The side brush of a floor robot hangs on this upright spindle and turns at about 200 rpm, with 0.04 N m rated and 0.15 N m at a stall. Heights are from the motor's seat, up positive. An acetal pinion of module 0.8, with 12 teeth and a profile shift of 0.3, drives it at 236 rpm from an axis 10.8 mm away, between heights 3.3 and 8.7. The spindle runs in an acetal bore from 3 down to −14, which is 8.2 mm wide at the top and narrows by 0.6 degrees a side. The brush's hub slides on from below over the lowest 7.6 mm, down to −25.3, must not slip round, and is held by one 2.2 mm screw in the spindle's end. Expect hair and dust; 200,000 a year.

Fourteen teeth bring 236 rpm down to 202, and a profile shift of 0.2 sets the mesh at exactly 10.8 mm. At a stall the teeth carry 0.15 / 0.0056 = 27 N over a face of 4.4 mm, little enough for a moulded gear.

Gear and shaft are one piece of nylon, which runs well against the acetal of both bore and pinion and saves a joint. The shaft starts at 8 mm and tapers by the same 0.6 degrees as the bore, so the clearance stays 0.2 mm across over the whole length and the part leaves its mould.

The lower end is 7.5 mm thick with a flat 2.75 mm from the axis; the flat carries the torque and the screw only holds the hub up. A tapered tip leads the hub on. A 4.4 mm core from above leaves the round shaft an even wall of 1.85 mm, so it cools straight. The driving end is less even: 0.8 mm behind the top millimetre of the flat, where the core ends, and up to 2.9 mm round the screw's hole. The thin spot bears a stall: the wall's middle line encloses about 24 mm², so the shear is 150 / (2 × 24 × 0.8) = 4 N/mm², little for nylon. From below, a 1.75 mm hole 7 mm deep takes the screw.

CAD program (FreeCAD, mm):

```python
"""Brush spindle."""

import FreeCAD as App
import Part
from FreeCAD import Vector
from math import acos, cos, degrees, pi, radians, sin, tan

TALL = 0.6  # degrees: on tall walls, which lean so much
SMALL_PILOT = 1.75
GEAR_Z = 3.3
SPINDLE_WHEEL = (0.8, 14, 0.2)


def polar(r, angle):
    return Vector(r * cos(radians(angle)), r * sin(radians(angle)), 0)


def cone(d, start, end, draft):
    """A round pad from one level to another, narrowing by the draft."""
    height = abs(end - start)
    way = Vector(0, 0, 1 if end > start else -1)
    return Part.makeCone(d / 2, d / 2 - height * tan(radians(draft)), height, Vector(0, 0, start), way)


def flatted(d, flat, start, end, draft):
    """A shaft with one flat, which lies that far from the axis at the start."""
    lean = abs(end - start) * tan(radians(draft))
    side = Part.makePolygon([
        Vector(-d, -d, start),
        Vector(flat, -d, start),
        Vector(flat - lean, -d, end),
        Vector(-d, -d, end),
        Vector(-d, -d, start),
    ])
    return cone(d, start, end, draft).common(Part.Face(side).extrude(Vector(0, 2 * d, 0)))


def teeth(module, count, shift):
    """Involute teeth of 20 degrees, each 0.12 modules thin for backlash."""
    press = radians(20)
    base = module * count / 2 * cos(press)
    root = module * (count / 2 - 1.25 + shift)
    tip = module * (count / 2 + 1 + shift)

    def involute(a):
        return tan(a) - a

    def half(r):
        return degrees((pi / 2 + 2 * shift * tan(press) - 0.12) / count
                       + involute(press) - involute(acos(min(base / r, 1))))

    low = base if base > root + 0.1 else root
    radii, edges = (low, (low + tip) / 2, tip), []
    for k in range(count):
        a, b = 360 * k / count, 360 * (k + 1) / count
        up = [polar(r, a - half(r)) for r in radii]
        down = [polar(r, a + half(r)) for r in reversed(radii)]
        gap = [down[2]]
        if low > root:
            gap += [polar(root, a + half(low)), polar(root, b - half(low))]
        gap.append(polar(low, b - half(low)))
        edges += [
            Part.Arc(*up).toShape(),
            Part.LineSegment(up[2], down[0]).toShape(),
            Part.Arc(*down).toShape(),
        ]
        edges += [Part.LineSegment(p, q).toShape() for p, q in zip(gap, gap[1:])]
    return Part.Face(Part.Wire(edges))


def shaft_end(d, start, end):
    """A driving end with a flat and a lead-in."""
    return [
        flatted(d, d / 2 - 1, start, end + 0.5, TALL),
        flatted(d - 0.2, d / 2 - 1.1, end + 0.5, end, 35),
    ]


SPINDLE_END = -25.3
SPINDLE_TIP = 7.5

wheel = teeth(*SPINDLE_WHEEL).extrude(Vector(0, 0, 4.6))
wheel.translate(Vector(0, 0, GEAR_Z - 0.2))

gear = wheel.multiFuse([
    cone(8, GEAR_Z - 0.2, SPINDLE_END + 8, TALL),
    *shaft_end(SPINDLE_TIP, SPINDLE_END + 8, SPINDLE_END),
]).removeSplitter()
gear = gear.cut(cone(4.4, GEAR_Z + 4.4, SPINDLE_END + 7, TALL))
gear = gear.cut(Part.makeCylinder(SMALL_PILOT / 2, 7, Vector(0, 0, SPINDLE_END)))

result = gear.removeSplitter()
Part.show(result)
```
